- Job: tie together the two upright side plates of a floor-cleaning robot's chassis, close to its drive wheels.
- Datum: the floor below the middle of the wheel axle; x across, y to the rear, z up.
- Side plates: inner faces at x = ±165, 6 mm thick, lower edges at z = 62. The floor plate's underside is at z = 186.
- Gearboxes fill the space behind y = -55.
- Motor cables and two hoses pass from front to rear within x = ±66, z = 111 to 171.
- Load: each wheel bears 1,400 N, 117 mm outside the middle of its side plate. Allow three times that for jolts.
- Wet, with detergent.
- 60 a year.

Each wheel puts 1,400 x 0.117 = 164 N m into its side plate and tries to spread the plates' lower edges. The floor plate already holds the tops, so the beam mainly has to be a tie low down.

One flat laser-cut plate of 6 mm S235 does this: 330 mm wide and 120 high, welded between the side plates and under the floor plate, then powder-coated with the chassis. It stands 6 mm ahead of the gearboxes. Its lower edge stays 4 mm above the side plates' edges, which leaves a ledge for the weld.

A window of 170 x 78 mm with 20 mm corners passes cables and hoses. The strip below it is 34 mm high. With 105 mm between strip and floor plate it pulls 1.6 kN, or 8 MPa, and 23 MPa in a threefold jolt. Only 8 mm remains above the window, but that strip is backed by the floor plate.

The lowest cables run only 11 mm above the window's laser-cut lower edge. If it were bare, they could sag on to it and chafe through. So a self-adhesive rubber edge strip for 6 mm plate, 460 mm long, goes on all round, after coating and before the gearboxes are fitted close behind. Its lips reach only 4 mm on to the plate, as the weld under the floor plate takes about 3 of the 8 mm above the window. A common push-on strip grips some 10 mm and wouldn't seat there. The strip stands at most 3 mm proud, which leaves 4 of the 7 mm above the hoses, the tightest gap.

CAD program (OpenSCAD, mm):

```openscad
// Axle beam. x and z are the brief's; y = 0 is the plate's rear face, which stands at y = -61 from the brief's datum.

$fn = 96;

TANK_Z = 190;
PLATE = 4;
RAIL_T = 6;
FLOOR_Z = TANK_Z - PLATE;
RAIL_X = 165;
BEAM_Z = 66;  // lower edge

module rounded_rectangle(size, r) {
    offset(r = r)
        square([size[0] - 2 * r, size[1] - 2 * r], center = true);
}

rotate([90, 0, 0])
    linear_extrude(height = RAIL_T)
        difference() {
            translate([-RAIL_X, BEAM_Z])
                square([2 * RAIL_X, FLOOR_Z - BEAM_Z]);
            translate([0, 139])  // motor cables and hoses; a rubber strip covers the edge all round
                rounded_rectangle([170, 78], 20);
        }
```
